Behind a removable corner cover of a mobile robot sit two push buttons, power and reset. Design the piece that holds them upright on the steel chassis deck. Heights are from the deck's top, widths from the piece's centreline.

- Buttons: 22 mm neck, 29 mm head, and a 28 mm round nut behind. The thread is 9 mm long and the nut takes 4 mm of it.
- The corner cover has two legs that touch this piece from 1 to 22 mm high and out to 32 mm each side. Two magnets in them, 15 mm high and 26 mm each side, must hold the cover on.
- The buttons' heads must clear those legs.
- A hard push on a button: 100 N.
- 50 a year, indoors.

The magnets settle the material: plain steel lets them hold without a counterpart. A flat 3 mm sheet of S235, cut by laser and welded upright on the deck, does the whole job. It also leaves 2 mm of button thread to spare behind the nut.

The holes sit 50 mm above the deck, so the 29 mm heads end 13.5 mm above the cover's legs. Their pitch of 32 mm leaves 3 mm between heads and 9.7 mm of steel between holes. The holes are 22.3 mm, which still passes the neck after powder coating.

The plate is 74 mm wide, 5 mm past the legs on each side, and 78 mm high with its upper corners rounded to 8 mm. A push of 100 N at 50 mm gives 5,000 N mm on a section modulus of 74 x 3²/6 = 111 mm³, or 45 N/mm². No rib or bend is needed. The weld runs along the back only: a bead in front would hold the cover's legs and their magnets off the plate. With a 2 mm throat it sees 5,000 / (74 x 2²/6) = 101 N/mm², which a weld in S235 bears.

The part in FreeCAD (millimetres):

```python
"""Corner plate, drawn flat: x runs across it, y is the height above the floor, and the deck's top is at y = 157."""

import FreeCAD as App
import Part
from FreeCAD import Vector

DECK_Z = 151
DECK_T = 6
SHEET_T = 3
DECK_TOP = DECK_Z + DECK_T
CORNER_PLATE_W = 74
CORNER_PLATE_TOP = 235
BUTTON_Z = 207
BUTTON_PITCH = 32
PANEL_PLAY = 0.3


def about(size, centre=0):
    return centre - size / 2, centre + size / 2


controls = about(BUTTON_PITCH)

left, right = about(CORNER_PLATE_W)

plate = Part.makeBox(right - left, CORNER_PLATE_TOP - DECK_TOP, SHEET_T, Vector(left, DECK_TOP, 0))

# Round the two top corners
corners = [e for e in plate.Edges
           if abs(e.CenterOfMass.y - CORNER_PLATE_TOP) < 1e-6
           and abs(e.CenterOfMass.z - SHEET_T / 2) < 1e-6]
plate = plate.makeFillet(8, corners)

# Button holes
holes = [Part.makeCylinder((22 + PANEL_PLAY) / 2, SHEET_T + 2, Vector(u, BUTTON_Z, -1)) for u in controls]

result = plate.cut(holes)
Part.show(result)
```
